At the tip of a toy fire engine's ladder sits a rescue basket, 100,000 a year, which also aims the water jet. Taking the middle of the ladder's lower edge at its end face as datum, the ABS ladder's end is 18.4 mm wide and 6.1 mm high; a 3 mm silicone hose arrives along its centre, about 7 mm up at a point 3 mm before that face, and must rise gently to a nozzle that points straight ahead, 15.7 mm up, with a 3.24 mm stem and a 5.2 mm flange that needs a wall 1.5 mm thick, 16 mm ahead. The basket must hold on to the ladder when a child lifts it by the tip, and it may hang no more than 10 mm below the ladder, where the cab's roof passes.

A basket is a cup, and an open cup moulds well: ABS with 1.5 mm walls and 2 degrees of draft, formed on a core from above. It is 19 mm long, 33 mm wide at the rim and 23.5 mm deep. That lets the hose climb inside it, out of sight from the sides.

The back wall has a socket 18.5 × 6.2 mm for the ladder's end. The draft sets the wall in by 0.6 mm at this height, so the ladder enters about 2.4 mm: through the 1.5 mm wall and 0.9 mm into the cup. Cement grips round its sides, where they pass through the wall; its end face stands free in the cup and adds nothing. Above the socket a notch 4 mm wide lets the hose in without pinching it.

The front wall carries a 3.3 mm hole for the nozzle, high up near the rim. Raised panels on the sides and two bars underneath give the look of a rescue cage. The bars end about 5 mm below the ladder. Four slides form the panels, the socket and the hole.

CAD program (build123d, mm):

```python
"""Basket. X is ahead, Z up. The origin is on the ladder's pivot; the middle of the ladder's lower edge at its end face is at (158, 0, -0.4)."""

import math
from build123d import *

WALL = 1.5
DRAFT = 1
SIDES = (1, -1)  # left, right
LADDER_HALF = 9.2
BASKET_X, BASKET_HALF, BASKET_Z = (155, 174), 16.5, (-4.5, 19)
NOZZLE_Z = 15.3
NOZZLE_HOLE = 3.3
BASKET_SOCKET = [(s * y, z) for s in SIDES for y, z in ((LADDER_HALF + 0.05, -0.45), (LADDER_HALF + 0.05, 5.75), (2, 5.75), (2, 10))[::s]]  # notched for the hose


def spot(a, b, level, along):
    return Vector({"z": (a, b, level), "y": (a, level, b), "x": (level, a, b)}[along])


def rect(a0, a1, b0, b1, r=0):
    return [(a0, b0, r), (a1, b0, r), (a1, b1, r), (a0, b1, r)]


def loop(outline, level, along="z"):
    """The closed wire of an outline, with its corners rounded."""
    points, corners = [spot(p[0], p[1], level, along) for p in outline], []
    for k, p in enumerate(points):
        r = outline[k][2] if len(outline[k]) > 2 else 0
        back, on = (points[k - 1] - p).normalized(), (points[(k + 1) % len(points)] - p).normalized()
        half = math.radians(back.get_angle(on)) / 2
        reach = r / math.tan(half)
        corners.append((p + back * reach, p + (back + on).normalized() * (r / math.sin(half) - r) if r else None, p + on * reach))
    edges = []
    for k, (first, middle, last) in enumerate(corners):
        if middle is not None:
            edges.append(Edge.make_three_point_arc(first, middle, last))
        following = corners[(k + 1) % len(corners)][0]
        if (following - last).length > 1e-6:
            edges.append(Edge.make_line(last, following))
    return Wire(edges)


def prism(outline, start, end, along="z", draft=DRAFT, edge=0):
    """The outline, drawn at start and extruded to end, narrowing by the draft; edge rounds the far rim."""
    way = spot(0, 0, end - start, along)
    solid = Solid.extrude(Face(loop(outline, start, along)), way)
    if draft:
        walls = [f for f in solid.faces() if abs(f.normal_at().dot(way.normalized())) < 0.5]
        solid = solid.draft(walls, Plane(spot(0, 0, start, along), z_dir=way), draft)
    return solid.fillet(edge, solid.faces().sort_by(Axis((0, 0, 0), way))[-1].edges()) if edge else solid


def rod(at, d, start, end, along="z", draft=DRAFT, edge=0):
    """A round boss or hole of diameter d at start, narrowing toward end."""
    way, long = spot(0, 0, end - start, along), abs(end - start)
    plane = Plane(spot(at[0], at[1], start, along), z_dir=way)
    solid = Solid.make_cone(d / 2, d / 2 - long * math.tan(math.radians(draft)), long, plane) if draft else Solid.make_cylinder(d / 2, long, plane)
    return solid.fillet(edge, solid.faces().sort_by(Axis((0, 0, 0), way))[-1].edges()) if edge else solid


def pad(*sizes, **options):
    add(prism(*sizes, **options))


def pocket(*sizes, **options):
    add(prism(*sizes, **options), mode=Mode.SUBTRACT)


def bore(places, *sizes, **options):
    add([rod(at, *sizes, **options) for at in places], mode=Mode.SUBTRACT)


def hole(places, d, start, end, along="z"):
    """A pin or screw hole without draft."""
    bore(places, d, start, end, along, 0)


(x0, x1), (low, high), half = BASKET_X, BASKET_Z, BASKET_HALF
with BuildPart() as part:
    pad(rect(x0, x1, -half, half, 1.8), high, low, draft=2)
    for s in SIDES:
        pad([(x0 + 1.2, high - 0.5), (x1 - 2.5, high - 0.5), (x1 - 2.5, high - 6), (x0 + 1.2, high - 6)], s * (half - 1), s * (half + 1.2), "y", 8)
        pad([(x0 + 1.2, 10), (x1 - 5, 10), (x1 - 5, 5), (x0 + 1.6, -3), (x0 + 1.2, -3)], s * (half - 1.3), s * (half + 0.2), "y", 8)
    pocket(rect(x0 + WALL, x1 - WALL, -half + WALL, half - WALL, 0.8), high, low + WALL, draft=2)
    for x in (x0 + 3.5, x0 + 7):
        pad(rect(x, x + 1.6, -11.5, 11.5, 0.5), low + 0.2, low - 1, draft=8)
    pocket(BASKET_SOCKET, x0 - 1, x0 + 3.5, "x", 0)
    hole([(0, NOZZLE_Z)], NOZZLE_HOLE, x1 - 3, x1 + 1, "x")

result = part.part
```
